- Fixed contact of a 30 A knife switch, opened and closed by hand under load.
- Datum: fixing axis, at the underside of the jaw's foot.
- A copper blade, 3 mm thick and 12 wide, comes down from above between the jaw's two sides. Its bevelled tip stops 14.3 mm above the datum. The blade swings on a hinge with some side play.
- A bar, 12 mm wide and 2.5 thick, lies on the foot and runs out parallel to the blade's faces. A rivet bush, with a 5.5 mm shank and a body that reaches 6.5 mm above the datum, joins the two.
- The foot's recess is 17.4 mm square. A cover lies 37 mm above the datum.
- 18,000 a year, six in each switch. Dry air.

The jaw must press on the blade over many operations and forgive a loose hinge. Spring-temper phosphor bronze does that; it is formed on a multi-slide from 0.8 mm strip and silver plated for the sliding contact.

The leaves rise outside the bar, turn in above the bush and almost meet 23 mm above the datum. The blade's tip passes this throat by about 9 mm. Each leaf gives 1.4 mm and presses with an estimated 22 N. At the foot that is 22 × 22.8 / 1.81 = 277 MPa.

Above the throat the leaves flare to a mouth 7 mm wide. A 3 mm blade can therefore be 2 mm off to either side and still enter.

The width of 17 mm fits the recess, which stops the jaw from turning. It gives the two leaves 27 mm², or 1.1 A/mm². Corners have a 4.5 mm radius, so the blade meets no sharp edge.

The model, in CadQuery:

```python
"""Jaw."""

import math

import cadquery as cq

BUSH_HOLE = 5.6
FOOT = 6
LEAF_T = 0.8
JAW_W = 17
JAW_LEAF = [(90, 1.6, 5), (75, 3.5, 2.4), (-70, 1.6, 9.5), (-25, 1.6, 9.5)]  # empty; each leaf gives 1.4 to the blade, at 22 N


def bent_side(offset, t, first, bends):
    """Arcs (start, middle, end) and tip of the line at this offset to the left of a bent strip's lower side."""
    x, y, heading = first, 0, 0
    arcs = []

    def point():
        a = math.radians(heading)
        return (x - offset * math.sin(a), y + offset * math.cos(a))

    for angle, radius, straight in bends:
        r = math.copysign(radius + t * (angle > 0), angle)
        arc = [point()]
        for _ in range(2):
            a, b = math.radians(heading), math.radians(heading + angle / 2)
            x += r * (math.sin(b) - math.sin(a))
            y += r * (math.cos(a) - math.cos(b))
            heading += angle / 2
            arc.append(point())
        arcs.append(arc)
        x += straight * math.cos(math.radians(heading))
        y += straight * math.sin(math.radians(heading))
    return arcs, point()


def bent(t, first, bends):
    """Section of a bent strip that starts along +x and lies on y = 0."""
    lower, lower_tip = bent_side(0, t, first, bends)
    upper, upper_tip = bent_side(t, t, first, bends)
    section = cq.Workplane("YZ").moveTo(0, 0)
    for start, middle, end in lower:
        section = section.lineTo(*start).threePointArc(middle, end)
    section = section.lineTo(*lower_tip).lineTo(*upper_tip)
    for start, middle, end in reversed(upper):
        section = section.lineTo(*end).threePointArc(middle, start)
    return section.lineTo(0, t).close()


def sheared_corners(part, t):
    """The edges that run through the thickness of a bent strip."""
    return part.edges().filter(lambda e: abs(e.Length() - t) < 0.001)


leaf = bent(LEAF_T, FOOT, JAW_LEAF).extrude(JAW_W / 2, both=True)
jaw = leaf.union(leaf.mirror("XZ"))
jaw = sheared_corners(jaw, LEAF_T).fillet(4.5)
jaw = jaw.cut(cq.Workplane("XY").circle(BUSH_HOLE / 2).extrude(LEAF_T))

result = jaw
```
